- A refill valve's moving plate, lying on the flat top of a fixed piston in an SF6 interrupter. When the cylinder rises, gas must flow up past the plate; when the cylinder comes down, the plate must shut.
- Datum: the piston's axis, which is vertical.
- Ports under the plate: six of 12 mm on a 56 mm circle, the first at 0°.
- Guides: three shoulder screws on a 60 mm circle at 30°, 150° and 270°. Their shoulders are 5.5 mm thick and 4.5 mm long, their heads 8.5 mm across. The plate should lift 3 mm.
- A rod of 28 mm slides through the middle.
- Room: 99 mm across.
- Gas at 0.45 MPa with arc products; 3,000 operations.
- 600 a year.

Gravity and the compressed gas can close this valve, so it needs no spring, only a light flat ring. It is laser cut from 1.5 mm stainless sheet and deburred. The shoulders of 4.5 mm then leave the lift of 3 mm.

The ring is 76 mm outside and 38 mm inside. It overlaps the ports by 4 mm outward and 3 mm inward, and stays 5 mm clear of the rod. It weighs about 39 g, so a pressure difference of 0.6 kPa lifts it (0.38 N over 679 mm² of ports).

Lifted by 3 mm, it opens about 1,070 mm² round its two edges (π × 114 × 3), more than the ports themselves. The three guide holes are 5.8 mm, 0.3 mm over the shoulders, so the plate slides freely, yet the 8.5 mm heads hold it.

The part in FreeCAD (millimetres):

```python
"""Valve plate."""

import FreeCAD as App
import Part
from FreeCAD import Vector
from math import cos, radians, sin


def polar(radius, angle, centre=(0, 0)):
    return centre[0] + radius * cos(radians(angle)), centre[1] + radius * sin(radians(angle))


def bolt_circle(diameter, count, start=0):
    return [polar(diameter / 2, start + 360 * k / count) for k in range(count)]


VALVE_T = 1.5
VALVE_SCREWS = bolt_circle(60, 3, 30)

piece = Part.makeCylinder(76 / 2, VALVE_T)
bores = [Part.makeCylinder(38 / 2, VALVE_T)]
bores += [Part.makeCylinder(5.8 / 2, VALVE_T, Vector(x, y, 0)) for x, y in VALVE_SCREWS]

result = piece.cut(bores)
Part.show(result)
```
